Wanted: the driven pulley for a robot's wrist, which also houses a bearing. Heights are from the face of the reducer's input, on which it sits.

The input has a 24 mm boss, 2 mm high, and four M3 threads on a 32 mm circle. The belt is AT5, 10 mm wide, centred 5.5 mm up; the wrist's ratio needs 40 teeth here. The motor's pulley already has flanges.

A second shaft runs through the middle in a 12 × 21 × 5 ball bearing that stands from 4 to 9 mm up. Its outer ring must slide, as a wave spring behind it pushes it outward, but must not creep round. Another pulley begins 13 mm up, and its 17.5 mm hub reaches down to 10 mm.

Torque peaks at 1.1 N·m, speed at 3,600 rpm. Dry and enclosed. 600 a year.

Forty AT5 teeth make a pulley 62.4 mm across, and 11 mm of width takes the 10 mm belt while leaving 2 mm to the next pulley. I turn it from 6061-T6 bar, mill the grooves and hard anodise it against belt wear. It has no flanges, since the motor's pulley guides the belt and this one can then be slipped into it.

Torque is no problem: 1.1 N·m on four screws at 16 mm radius is 17 N each. Their heads are sunk below the face.

Concentricity matters more. The 24 mm pilot and the 21 mm bearing seat are both H7 and held to 0.02 mm. Both are masked for the anodising: a coat 0.03 mm thick, half of it growth, would narrow them by 0.03 mm, and H7 spans only 0.021 mm. The ring slides in its seat, and an O-ring in a groove there stops it creeping. A shoulder with an 18.5 mm hole keeps the ring in and clears the neighbour's hub.

The part in build123d (millimetres):

```python
"""A5 pulley. Its z runs outward from the wrist's centre; the face of the reducer's input, on which it sits, is at z = 71."""

import math
from collections import namedtuple
from build123d import *

WRIST_X = 630
CLEAR = {3: 3.4, 4: 4.5, 5: 5.5, 6: 6.6, 8: 9, 10: 11}
SINK = {3: 6.2, 4: 7.8, 5: 9.5, 6: 11.2, 8: 14, 10: 18}
BELT_PITCH = 5
BELT_LAND = 0.61
GROOVE_DEPTH = 1.1
GROOVE_W = 2.7
GROOVE_FLANK = 25
PULLEY_W = 11
GROOVE_R, GROOVE_RELIEF = 1, 0.1  # the round corners of a groove carry the tooth, and its floor lies a little deeper
A5_BELT = (165, 40, 30)
A6_BELT = (180, 32, 20)
A5_BELT_Y = -76.5
WRIST_MOTOR_Z = 67
SHAFT_BEARING = (12, 21, 5)
SHAFT_BEARING_AT = (46, 75)
A5_PULLEY_PILOT = 24
CREEP_GROOVE = (22.7, 1.3)
CREEP_RING_Z = SHAFT_BEARING_AT[1] + SHAFT_BEARING[2] / 2
A5_PULLEY_BORE = [(18.5, 82), (18.5, 80.7), (SHAFT_BEARING[1], 80.7), (SHAFT_BEARING[1], 73.5, 0.3), (A5_PULLEY_PILOT, 73.5), (A5_PULLEY_PILOT, 71, 0.3)]
X, Y, Z = Vector(1, 0, 0), Vector(0, 1, 0), Vector(0, 0, 1)
CUT = Mode.SUBTRACT


def at(point, way=Z, across=None):
    """A place at point, with its z along way and its x along across."""
    return Plane(point, across or (Y if abs(Vector(way).X) > 0.99 else X - Vector(way) * Vector(way).X), way).location


def polar(r, angle):
    return r * math.cos(math.radians(angle)), r * math.sin(math.radians(angle))


def circle_of(place, d, count, z=0, start=0, skip=()):
    """Places evenly spaced on a circle of diameter d."""
    return [place * Pos(*polar(d / 2, start + 360 * k / count), z) for k in range(count) if k not in skip]


def pitch_r(teeth):
    return teeth * BELT_PITCH / (2 * math.pi)


def centres(belt):
    """The distance at which a belt is taut on its two pulleys."""
    free = (belt[0] - (belt[1] + belt[2]) / 2) * BELT_PITCH / 4
    return free + math.sqrt(free ** 2 - (pitch_r(belt[1]) - pitch_r(belt[2])) ** 2 / 2)


BASE = Location()
A5_MOTOR_X, A6_MOTOR_X = (WRIST_X - math.sqrt(centres(belt) ** 2 - WRIST_MOTOR_Z ** 2) for belt in (A5_BELT, A6_BELT))
A5_BELT_AT, A6_BELT_AT = (at((WRIST_X, 0, 0), -Y, Vector(x - WRIST_X, 0, WRIST_MOTOR_Z)) for x in (A5_MOTOR_X, A6_MOTOR_X))
Screws = namedtuple("Screws", "m length grip spots")
A5_PULLEY_SCREWS = Screws(3, 12, 7.5, circle_of(A5_BELT_AT, 32, 4, 78.5, 45))


def half_section(corners):
    """The face in the XZ plane that a round piece is revolved from."""
    points, edges, ends = [Vector(c[0] / 2, 0, c[1]) for c in corners], [], []
    for k, (corner, p) in enumerate(zip(corners, points)):
        size = corner[2] if len(corner) > 2 else 0
        back, on = (points[k - 1] - p).normalized(), (points[(k + 1) % len(points)] - p).normalized()
        half = math.radians(back.get_angle(on)) / 2
        leg = size if size >= 0 else -size / math.tan(half)
        ends.append((p + back * leg, p + on * leg))
        if size > 0:
            edges.append(Edge.make_line(*ends[-1]))
        elif size < 0:
            edges.append(Edge.make_three_point_arc(ends[-1][0], p + (back + on).normalized() * (size - size / math.sin(half)), ends[-1][1]))
    edges += [Edge.make_line(ends[k - 1][1], ends[k][0]) for k in range(len(ends))]
    return Face(Wire.combine(edges)[0])


def turned(corners, place=BASE):
    return place * Solid.revolve(half_section(corners), 360, Axis.Z)


def rod(d, z0, z1, place=BASE):
    return place * Solid.make_cylinder(d / 2, abs(z1 - z0), Plane.XY.offset(min(z0, z1)))


def outline(circles, inset=0):
    """The face in the XY plane inside a taut line round the circles."""
    rings, lines = [(Vector(x, y), r - inset) for x, y, r in circles], []
    for (a, ra), (b, rb) in zip(rings, rings[1:] + rings[:1]):
        turn = math.atan2((b - a).Y, (b - a).X) - math.asin((rb - ra) / (b - a).length)
        out = Vector(math.sin(turn), -math.cos(turn))
        lines.append(Edge.make_line(a + out * ra, b + out * rb))
    arcs = [Edge.make_tangent_arc(line @ 1, line % 1, after @ 0) for line, after in zip(lines, lines[1:] + lines[:1])]
    return Face(Wire([edge for pair in zip(lines, arcs) for edge in pair]))


def slab(circles, z0, z1, place=BASE, draft=0, edge=0, inset=0):
    """An outline drawn out from z0 to z1, narrowing by the draft, its far edge rounded."""
    face = Pos(0, 0, z0) * outline(circles, inset)
    solid = Solid.extrude_taper(face, Z * abs(z1 - z0), draft) if draft else Solid.extrude(face, Z * abs(z1 - z0))
    if edge:
        solid = solid.fillet(edge, solid.faces().sort_by(Axis.Z)[-1].edges())
    return place * (solid if z1 > z0 else solid.mirror(Plane.XY.offset(z0)))


def seen_from(place, screws):
    return screws._replace(spots=[place.inverse() * spot for spot in screws.spots])


def cleared(screws, sunk=0):
    """The holes that the screws pass, counterbored if their heads are sunk."""
    d, low = CLEAR[screws.m], -screws.grip - 0.01
    return [turned([(0, low), (d, low), (d, 0), (SINK[screws.m], 0), (SINK[screws.m], sunk), (0, sunk)], spot) if sunk else rod(d, low, 0.01, spot) for spot in screws.spots]


def pulley_d(teeth):
    return round(2 * (pitch_r(teeth) - BELT_LAND), 2)


def groove_outline(teeth):
    """One groove of an AT5 pulley, on +x."""
    floor, slope = pulley_d(teeth) / 2 - GROOVE_DEPTH - GROOVE_RELIEF, math.radians(GROOVE_FLANK)
    y = GROOVE_W / 2 - GROOVE_RELIEF * math.tan(slope) - GROOVE_R * math.tan(math.pi / 4 - slope / 2)
    return [(floor + GROOVE_R + out, side * (y + out * math.tan(slope)), GROOVE_R) for out, side in ((0, 1), (0, -1), (2.5, -1), (2.5, 1))]


def grooves(teeth, z0, phase=0):
    groove = slab(groove_outline(teeth), z0, z0 + PULLEY_W)
    return [Rot(0, 0, 360 * (k + phase) / teeth) * groove for k in range(teeth)]


A5_PULLEY = [*A5_PULLEY_BORE, *((pulley_d(A5_BELT[1]), A5_PULLEY_BORE[k][1]) for k in (-1, 0))]

with BuildPart() as pulley:
    revolve(half_section(A5_PULLEY), Axis.Z)
    add(grooves(A5_BELT[1], -A5_BELT_Y - PULLEY_W / 2), mode=CUT)
    add(rod(CREEP_GROOVE[0], CREEP_RING_Z - CREEP_GROOVE[1] / 2, CREEP_RING_Z + CREEP_GROOVE[1] / 2), mode=CUT)
    add(cleared(seen_from(A5_BELT_AT, A5_PULLEY_SCREWS), 5), mode=CUT)

result = pulley.part
```
